A fireplace breathes through two louvres of six blades each, which makes 18,000 blades a year. The blades are fixed to the front of three upright bars, 22 mm wide, at the centre and 367 mm to either side. They repeat every 24 mm in height, up to 870 mm above the floor. The frame around them has inner faces 400 mm from the centre, and its front stands 37.5 mm before the bars. Air must pass freely, but a 12 mm test finger must not pass through between two blades, and a person standing up to 1.5 m away should not see into the casing. The upper blades sit in the warm outgoing air.

At 18,000 a year the blade should be one constant section with no holes. It is 1 mm DC01, cut and folded, tacked to the bars from behind and painted.

The section has three parts. A rear lip, 13 mm high, lies flat on the bars and gives the tacks a seat. A level top runs 13.5 mm forward, and the front then drops 14 mm at 45°.

The lip sets the finger gap: 24 − 13 = 11 mm to the blade below, less than the 12 mm finger. The sloping front does the hiding. From its lower edge to the rear of the next blade, the line of sight falls about 9 mm in 27, so anyone looking down at more than about 20° sees only blades. From 1.5 m away, with eyes 1,600 mm above the floor, the angle to the highest blade is 26°.

The length of 794 mm leaves 3 mm at each end for paint and tolerance. The blade reaches 27.5 mm forward and so stays behind the frame's front.

The part in CadQuery (millimetres):

```python
"""Slat."""

import math

import cadquery as cq

SHEET = 1
SLAT_L, SLAT_TOP, SLAT_DROP = 794, 13.5, 14
SLAT_LIP = 13  # leaves 11 between slats, too narrow for a finger

# Sheet folded at a right angle and at 45 degrees, with inside radii of one thickness
bend = SHEET * math.tan(math.radians(22.5))
slope = SHEET * math.sqrt(0.5)
outside = [(0, -SLAT_LIP), (0, 0), (-SLAT_TOP, 0), (-SLAT_TOP - SLAT_DROP, -SLAT_DROP)]
inside = [
    (-SHEET, -SLAT_LIP),
    (-SHEET, -SHEET),
    (-SLAT_TOP + bend, -SHEET),
    (-SLAT_TOP - SLAT_DROP + slope, -SLAT_DROP - slope),
]


def folds(points):
    """The long edges at the two folds."""
    first, second = [cq.selectors.NearestToPointSelector((0, y, z)) for y, z in points[1:3]]
    return first + second


result = (
    cq.Workplane("YZ")
    .polyline(outside + inside[::-1])
    .close()
    .extrude(SLAT_L / 2, both=True)
    .edges(folds(inside))
    .fillet(SHEET)
    .edges(folds(outside))
    .fillet(2 * SHEET)
)
```
